- Links two steel marks to the hub of a spinning pistol target. Datum: hub axis; y toward the shooter, z up.
- Hub: a tube 19.05 mm outside, 42 mm long, permanently joined at mid-length.
- Each mark hangs on an 8 mm pin parallel to the hub, at y −3, z +55 and z −55. Its fork is 9.25 mm wide inside.
- Each mark's flat back lies 12 mm in front of its pin. It runs from 12 mm on the hub side of the pin to over 100 mm outward.
- At rest the upper back is upright; the lower one leans 12°, bottom away from the shooter. The arm must stop both there, and again after 5° of rocking away from the shooter.
- Peak per hinge: 550 N m on the outer stop, 37 kN on the pin.
- Stray bullets hit the front edge. Outdoors.
- 10,000 a year.

The outer stops set the material. At a pin hole the arm is about 27 mm wide, and 550 N m gives about 630 MPa beside the hole in 7.94 mm plate. Structural steel would bend, so I use 450 HB wear plate, which also resists stray bullets. It is laser cut in one outline with its three holes, and powder coated.

The front edge does the stopping. Beside each pin, toward the hub, a flat meets the inner end of the mark's back. The tips, 22 mm beyond the upper pin and 27 mm beyond the lower, are cut 5° further back and take the hit. Between them the edge is eased by 0.5 mm, so contact stays far from the pin.

The hub hole is 19.35 mm. The upper front edge lies only 9 mm from the axis, so the hole would break through it; a 44 mm boss leaves 12 mm of steel all round. The 8.6 mm pin holes leave room for paint, and the fork has 1.3 mm of side play before coating.

CAD program (CadQuery, mm):

```python
"""Arm."""

import math

import cadquery as cq

SLEEVE_D = 19.05
HINGE_Z = 55
HINGE_Y = -3                    # off the axle, so that the arm hangs plumb
HINGE_HOLE = 8.6                # in arm and lugs, with room for the coat
SETBACK = 12                    # from the pin to the back of its plate
ROCK = 5                        # degrees between a plate's two stops
LEAN = 12                       # degrees: the large plate hangs with its weight just behind its pin, and throws splash downward
LUG_NOSE = 12
ARM_T = 7.94
ARM_BACK, BOSS_D, BOSS_BLEND = 16, 44, 20           # its back edge lies so far behind the pins
ARM_BORE = SLEEVE_D + 0.3       # the sleeve passes right through
UPPER_TIP, LOWER_TIP = 22, 27                       # from the pins to the tips, along the plates
TIP_R, STOP_R = 3, 1
STOP_L, STOP_RELIEF = 5, 0.5                        # the edge is eased between the two stops, so that they bear far from the pin


def arm_end(tip, lean):
    """Corners of one half of the arm: its back edge, the stop for the plate at the tip, and the stop for the tang."""
    def at(y, z, angle):
        c, s = math.cos(math.radians(angle)), math.sin(math.radians(angle))
        return HINGE_Y + y * c - z * s, HINGE_Z + y * s + z * c

    back, hit = HINGE_Y - ARM_BACK, lean + ROCK
    tang = at(SETBACK, -LUG_NOSE - 1, lean)
    return [(back, at(-ARM_BACK, tip, hit)[1]), at(SETBACK, tip, hit), at(SETBACK, tip - STOP_L, hit),
            at(SETBACK - STOP_RELIEF, 0, lean), at(SETBACK, STOP_L - LUG_NOSE, lean), tang, (tang[0], 0)]


upper = arm_end(UPPER_TIP, 0)
lower = [(y, -z) for y, z in arm_end(LOWER_TIP, LEAN)]

boss = cq.Workplane("YZ").circle(BOSS_D / 2).extrude(ARM_T / 2, both=True)
holes = (
    cq.Workplane("YZ")
    .circle(ARM_BORE / 2)
    .pushPoints([(HINGE_Y, HINGE_Z), (HINGE_Y, -HINGE_Z)])
    .circle(HINGE_HOLE / 2)
    .extrude(ARM_T, both=True)
)
arm = (
    cq.Workplane("YZ")
    .polyline(upper[::-1] + lower)
    .close()
    .extrude(ARM_T / 2, both=True)
    .edges("|X").edges("<Z or >Z").fillet(STOP_R)
    .edges("|X").edges("<Y").fillet(TIP_R)
    .union(boss)
    .edges("|X").filter(lambda e: 0 < round(abs(e.Center().z)) < BOSS_D / 2).fillet(BOSS_BLEND)
    .cut(holes)
)

result = arm
```
